- Carries the pulley over which a lift carriage's electric cable runs, on top of a moving mast.
- Datum: the upper front edge of the mast's steel cross beam; y backward, z up. The beam's top is 50 deep.
- Pulley axis: y = -74, z = +40, along x. The rim is 84 in diameter and 18 wide; the cable is 8 thick on a centreline radius of 35.
- The pulley's sleeve seats 9.2 mm beside the cable's plane and is held by an M8 screw, which enters from the pulley's side.
- The cable must not leave the groove if it goes slack.
- Cable tension is 40 N in each run. A chain pulley's plate stands 10.3 beside the cable's plane, on the other side, and reaches up to z = -2.
- A fixed housing stands at y = 80.
- 120 a year.

Two runs of 40 N put only 80 N on the pulley, so strength doesn't decide the shape. What matters is that the axis stays square and the cable stays in its groove. A single upright plate beside the pulley does both.

I cut it by laser from 8 mm S355. Its foot stands on the beam over 46 of the 50 mm, which leaves 2 at each edge for the weld. From there it reaches forward over the beam's edge to the axis. The M8 thread is in the plate itself and is tapped after welding.

Two M6 threads lie 47 from the axis, 10° above it in front and behind. Screws in them cross the groove as keepers. Their shanks pass 2 mm outside the rim, so a cable of 8 can't slip through. The plate's free corners are rounded by 8 to 14.

The model, in FreeCAD:

```python
"""Cord bracket.

Sketched with x backward and y up; the brief's datum lies at x = 245, y = 1955.
The pulley's sleeve seats on the face z = 0.
"""

import math
import FreeCAD as App
import Part
from FreeCAD import Vector


def polar(radius, angles, centre=(0, 0)):
    return [(centre[0] + radius * math.cos(math.radians(a)), centre[1] + radius * math.sin(math.radians(a))) for a in angles]


MAST_TOP = 1955
TIE_Y = 206
HEAD_BEAM = (365, 245, 295, 1910)  # the cross beam's half length, front, back and underside
CORD_Z = 1995
CORD_R = 35
CORD_Y = TIE_Y - CORD_R
CORD_KEEPERS = polar(CORD_R + 12, (10, 170), (CORD_Y, CORD_Z))


def outline(points):
    """A face through corners (u, v) or (u, v, radius)."""
    corners = [Vector(p[0], p[1], 0) for p in points]
    starts, ends, arcs = [], [], []
    for i, (u, v, *radius) in enumerate(points):
        corner = corners[i]
        if not radius:
            starts.append(corner)
            ends.append(corner)
            arcs.append(None)
            continue
        r = radius[0]
        back = (corners[i - 1] - corner).normalize()
        ahead = (corners[(i + 1) % len(corners)] - corner).normalize()
        half = back.getAngle(ahead) / 2
        start = corner + back * (r / math.tan(half))
        end = corner + ahead * (r / math.tan(half))
        middle = corner + (back + ahead).normalize() * (r / math.sin(half) - r)
        starts.append(start)
        ends.append(end)
        arcs.append(Part.Arc(start, middle, end).toShape())
    edges = []
    for i, arc in enumerate(arcs):
        edges.append(Part.LineSegment(ends[i - 1], starts[i]).toShape())
        if arc:
            edges.append(arc)
    return Part.Face(Part.Wire(edges))


def holes(points, d):
    return [Part.makeCylinder(d / 2, 10, Vector(u, v, -1)) for u, v in points]


front, (_, y0, y1, _) = CORD_Y - CORD_R - 22, HEAD_BEAM
part = outline([(y0 + 2, MAST_TOP), (y1 - 2, MAST_TOP), (y1 - 2, CORD_Z - 12, 8), (y0 + 8, CORD_Z + 20, 12), (front, CORD_Z + 20, 10), (front, CORD_Z - 2, 10), (CORD_Y - 18, CORD_Z - 20, 14), (y0 + 2, CORD_Z - 20, 8)]).extrude(Vector(0, 0, 8))
part = part.cut(holes([(CORD_Y, CORD_Z)], 8) + holes(CORD_KEEPERS, 6))

result = part
Part.show(result)
```
